Background: a portable radio's loudspeaker plays through a panel on the front, which also protects the cloth behind it.

Requirements
- Fits a recess 128.5 x 113 mm and 1 mm deep in a black plastic frame. Cloth 0.5 mm thick and 112 mm high covers the recess floor, which is 2 mm thick.
- The frame has four slots of 6.6 x 1.2 mm through its floor, centred 32 mm either side of the panel's middle and 56.55 mm above and below it. They also cut 0.65 mm into the recess's top and bottom walls, and are open to the front there.
- Must not stand proud of the recess.
- At least a quarter of the area open, evenly over the whole panel.
- The largest press gives 63 tonnes.
- Dry indoor and outdoor use; handled daily.
- 50,000 a year.

Aluminium 5052-H32, 0.4 mm thick, is stiff enough on its backing and lies 0.1 mm below the recess's edge. Anodising keeps it bright.

Holes of 1.1 mm stand 2 mm apart in staggered rows. That opens 0.95 / (2 x 1.73) = 27 % and leaves webs of 0.9 mm, more than twice the sheet's thickness, so the punches and webs survive. There are 63 x 64 = 4,032 holes. Punching all at once would take about 780 kN, and the press gives 618 kN. So all rows are alike, every second one turned end for end to stagger them, and a cluster punch steps down the sheet.

A plain rim of 1 mm runs along top and bottom. Four tabs 6 mm wide are bent back from it and pass through the frame's slots. They stand 3.5 mm out behind the floor, where glue holds them out of sight.

CAD program (FreeCAD, mm):

```python
"""Grille."""

import math

import FreeCAD as App
import Part
from FreeCAD import Vector

OPEN_W, OPEN_H, PLAY = 220, 113, 0.2
DIAL_U = 44.5
DIAL_W = 50
DIVIDER = 1
GRILLE_W = OPEN_W / 2 + DIAL_U - DIAL_W / 2 - DIVIDER
GRILLE = (GRILLE_W - 2 * PLAY, OPEN_H - 2 * PLAY)
GRILLE_T = 0.4
MESH_D, MESH_PITCH, MESH_COLUMNS, MESH_ROWS = 1.1, 2, 63, 64
MESH_RIM = 1
MESH_ROW = (GRILLE[1] - 2 * MESH_RIM) / MESH_ROWS
TAB_U = 32
TAB_W = 6
TAB_L = 6
TAB_V = GRILLE[1] / 2 + 1.5 * GRILLE_T


def make_tab():
    """A strip that leaves the rim level and bends down, with the thickness as the radius inside its bend."""
    start, bend = TAB_V - 2 * GRILLE_T, TAB_V - 1.5 * GRILLE_T
    inside, outside = TAB_V - GRILLE_T / 2, TAB_V + GRILLE_T / 2

    def point(y, z):
        return Vector(-TAB_W / 2, y, z)

    def bend_middle(radius):
        return point(bend + radius * math.sqrt(0.5), -GRILLE_T + radius * math.sqrt(0.5))

    profile = [
        Part.LineSegment(point(start, 0), point(start, GRILLE_T)),
        Part.LineSegment(point(start, GRILLE_T), point(bend, GRILLE_T)),
        Part.Arc(point(bend, GRILLE_T), bend_middle(2 * GRILLE_T), point(outside, -GRILLE_T)),
        Part.LineSegment(point(outside, -GRILLE_T), point(outside, -TAB_L)),
        Part.LineSegment(point(outside, -TAB_L), point(inside, -TAB_L)),
        Part.LineSegment(point(inside, -TAB_L), point(inside, -GRILLE_T)),
        Part.Arc(point(inside, -GRILLE_T), bend_middle(GRILLE_T), point(bend, 0)),
        Part.LineSegment(point(bend, 0), point(start, 0)),
    ]
    wire = Part.Wire([curve.toShape() for curve in profile])
    return Part.Face(wire).extrude(Vector(TAB_W, 0, 0))


def make_grille():
    """One row of holes, repeated end for end so that the rows are staggered, between two rims with tabs."""
    z_axis = Vector(0, 0, 1)
    holes = [
        Part.makeCylinder(
            MESH_D / 2,
            GRILLE_T,
            Vector((i - (MESH_COLUMNS - 1) / 2) * MESH_PITCH - MESH_PITCH / 4, 0, 0),
        )
        for i in range(MESH_COLUMNS)
    ]
    row = Part.makeBox(GRILLE[0], MESH_ROW, GRILLE_T, Vector(-GRILLE[0] / 2, -MESH_ROW / 2, 0))
    row = row.cut(holes).Solids[0]
    tab = make_tab()
    rim = Part.makeBox(
        GRILLE[0], MESH_RIM, GRILLE_T, Vector(-GRILLE[0] / 2, GRILLE[1] / 2 - MESH_RIM, 0)
    )
    rim = rim.multiFuse(
        [tab.translated(Vector(-TAB_U, 0, 0)), tab.translated(Vector(TAB_U, 0, 0))]
    )
    rim = rim.removeSplitter().Solids[0]
    rows = [
        row.rotated(Vector(0, 0, 0), z_axis, 180 * (k % 2)).translated(
            Vector(0, (k - (MESH_ROWS - 1) / 2) * MESH_ROW, 0)
        )
        for k in range(MESH_ROWS)
    ]
    return rim.multiFuse(rows + [rim.rotated(Vector(0, 0, 0), z_axis, 180)])


result = make_grille()
Part.show(result)
```
